- Lower deck of a 5 inch quadcopter; 3,000 a year.
- Datum: middle of the craft, x to the nose, y left.
- Below: four arms, 51 degrees off x, on M3 bolts at (±5.35, ±6.6) and (±13.5, ±25.1). Each lifts 14 N, 110 mm out.
- Above: 5 mm round M3 pillars at x = −78.3, −26.2, 26.2, 68.5, y = ±15.5.
- Boards: M3 on 30.5 mm squares centred at x = 0 and −49.2.
- Camera: 28 mm wide, 26 high, pivot at x = 48.8, 5.15 above the deck. It reaches 6.5 ahead and 11 behind, has a 14 mm lens and tilts 10 to 50 degrees.
- Two 1.5 mm camera plates at y = ±14.75 reach down through the deck from x = 33.1 to 62.8, with 0.1 mm play each way. They rest on it out to x = 30 and 65.
- An 11 mm antenna plug passes at the tail.
- Knock: 50 N sideways on the nose.

Arms, pillars and boards all bolt to this plate, and a 26 mm camera has to sink through it. I rout it from 3 mm carbon-epoxy sheet, stiff for its weight and needing no forming tool.

The body is 39 mm wide. Lobes of 5 mm radius round the outer arm bolts widen it to 60 mm, and their edges cross each arm squarely 33 mm out, so the arm bears over its full width.

The camera window runs from x = 36.5 to 63.5, with a 14 mm wide bay behind for the plug. A bar closes the nose. Rails 3.9 mm wide remain at the sides. Taken as lone cantilevers of 41 mm, they see 25 × 41 / 7.6 = 135 MPa in the knock, against 600 MPa.

The slots for the camera plates are 1.7 mm wide and open into the window. Their rear ends and the window's front corners are plain rounds that stop the plates, so no relief cuts into the rails. A 13 mm keyhole passes the antenna plug.

The part in build123d (millimetres):

```python
"""Main plate."""

from math import cos, radians, sin, sqrt, tan
from build123d import *

MAIN_T = 3
SIDE_T = 1.5  # thickness of the camera plates
SCREW_HOLE = 3.2
STANDOFF_X = (-78.3, -26.2, 26.2, 68.5)
STANDOFF_Y = 15.5
BAY_W = 28  # between the camera plates: the standard 28 mm mounting width of full-size FPV cameras
ARM_ANGLE = 51  # from the body's axis
INNER_BOLT = (8.5, 0)
OUTER_BOLT = (28, 5.3)
DECK_END = 4  # beyond the end standoffs
TAIL_X = STANDOFF_X[0] - DECK_END
MARK_D = 2
WINDOW_R = 1.5
TIE_L, TIE_W = 5, 2  # slots for cable ties
TAB_PLAY = 0.2  # of each camera plate in its slot, until it is clamped down from above: covers the sheet's thickness tolerance
DECK_W, DECK_R = 39, 4
STACK = 30.5  # standard 30.5 x 30.5 M3 pattern of flight controllers, speed controllers and video transmitters
REAR_STACK_X = -49.2
NOSE_X = 73.5
NOSE_EAR_Y = 10
NOSE_HOLLOW = (70.5, 6)  # the front bar stands back between the ears
LOBE_R = 5
WAIST_R = 3
SHOULDER_R = 4
KEYHOLE_X, KEYHOLE_D = -58.2, 13
KEYWAY_END, KEYWAY_W, KEYWAY_R = -68, 6.5, 1
TAIL_WINDOW = (-42.5, 7, 18, WINDOW_R)  # centre, length, width, corner radius
MAIN_TIE = (-72.7, 5.6)
CAMERA_WELL = (36.5, 63.5)  # from and to; it runs back past the tilt slot in the camera plates, so that a camera with a lock screw fits
CAMERA_WELL_R = 1
PLUG_BAY = (31.5, 14, 3)  # behind the well, for the camera's plug and lead: end, width, corner radius
SIDE_Y = (BAY_W + SIDE_T) / 2
SIDE_R = 0.5
TAB_X, TAB_L = (35.6, 59), 5
FOOT_X = (TAB_X[0] - TAB_L / 2, 42.5)  # the tab in the main plate


def on_frame(u, v):
    """A point of the front left arm, in the frame's x and y."""
    a = radians(ARM_ANGLE)
    return u * cos(a) - v * sin(a), u * sin(a) + v * cos(a)


def four(x, y):
    return [(x, y), (-x, y), (-x, -y), (x, -y)]


def pair(x, y):
    return [(x, y), (x, -y)]


def mirrored(half):
    """A closed list of corners from those on the +y side."""
    return half + [(x, -y, r) for x, y, r in reversed(half) if y]


def outline(corners):
    """A sketch through corners (x, y, radius), each rounded by its radius."""
    with BuildSketch() as sketch:
        Polygon(*[(x, y) for x, y, _ in corners], align=None)
        for x, y, r in corners:
            if r:
                fillet(sketch.vertices().sort_by_distance((x, y, 0))[0], r)
    return sketch.sketch


ARM_BOLTS = four(*on_frame(*INNER_BOLT)) + four(*on_frame(*OUTER_BOLT))
STACK_POSTS = four(STACK / 2, STACK / 2)
STANDOFFS = [place for x in STANDOFF_X for place in pair(x, STANDOFF_Y)]
SLOPE = tan(radians(ARM_ANGLE))
LOBE_U, LOBE_V = OUTER_BOLT[0] + LOBE_R, OUTER_BOLT[1] + LOBE_R
LOBE_X, LOBE_Y = on_frame(LOBE_U, LOBE_V)
LOBE = [(LOBE_X - (LOBE_Y - DECK_W / 2) / SLOPE, DECK_W / 2, WAIST_R), (LOBE_X, LOBE_Y, LOBE_R)]


def corner_gap(radius):
    """How far short of its slot's end a side plate stands, with half its play to go before its corner meets a slot corner of this radius."""
    return radius - sqrt(radius ** 2 - (radius - TAB_PLAY / 2) ** 2) + TAB_PLAY / 2


SLOT_W = SIDE_T + TAB_PLAY
FOOT_SLOT_X = FOOT_X[0] - corner_gap(SLOT_W / 2)


def both_ends(quarter):
    """The corners of the +y side, tail to nose, from those of its front half."""
    return [(-x, y, r) for x, y, r in reversed(quarter)] + quarter


shoulder = (LOBE_X + (LOBE_Y - DECK_W / 2) * SLOPE, DECK_W / 2, SHOULDER_R)
nose = [(NOSE_X, DECK_W / 2, DECK_R), (NOSE_X, NOSE_EAR_Y, DECK_R), (*NOSE_HOLLOW, DECK_R)]
(rear, front), (bay_x, bay_w, bay_r), slot_end = CAMERA_WELL, PLUG_BAY, FOOT_SLOT_X + SLOT_W / 2
well = mirrored([
    (bay_x, bay_w / 2, bay_r), (rear, bay_w / 2, WINDOW_R), (rear, SIDE_Y - SLOT_W / 2, SIDE_R),
    (slot_end, SIDE_Y - SLOT_W / 2, 0), (slot_end, SIDE_Y + SLOT_W / 2, 0), (front, SIDE_Y + SLOT_W / 2, CAMERA_WELL_R)])
with BuildPart() as plate:
    with BuildSketch():
        add(outline(mirrored([(TAIL_X, DECK_W / 2, DECK_R), *both_ends(LOBE + [shoulder]), *nose])))
    extrude(amount=MAIN_T)
    with BuildSketch():  # camera well, with the plug bay and a round-ended slot for each side plate's foot
        add(outline(well))
        with Locations(*pair(slot_end, SIDE_Y)):
            Circle(SLOT_W / 2)
    extrude(amount=MAIN_T, mode=Mode.SUBTRACT)
    with BuildSketch():  # tail deck: keyhole for the antenna lead, window, tie slots
        with Locations((KEYHOLE_X, 0)):
            Circle(KEYHOLE_D / 2)
        with Locations(((KEYHOLE_X + KEYWAY_END) / 2, 0)):
            RectangleRounded(KEYHOLE_X - KEYWAY_END, KEYWAY_W, KEYWAY_R)
        with Locations((TAIL_WINDOW[0], 0)):
            RectangleRounded(*TAIL_WINDOW[1:])
        with Locations(*pair(*MAIN_TIE)):
            SlotOverall(TIE_L, TIE_W)
    extrude(amount=MAIN_T, mode=Mode.SUBTRACT)
    with Locations(*ARM_BOLTS, *STANDOFFS, *STACK_POSTS, *[(REAR_STACK_X + x, y) for x, y in STACK_POSTS]):
        Hole(SCREW_HOLE / 2)
    Hole(MARK_D / 2)

result = plate.part
```
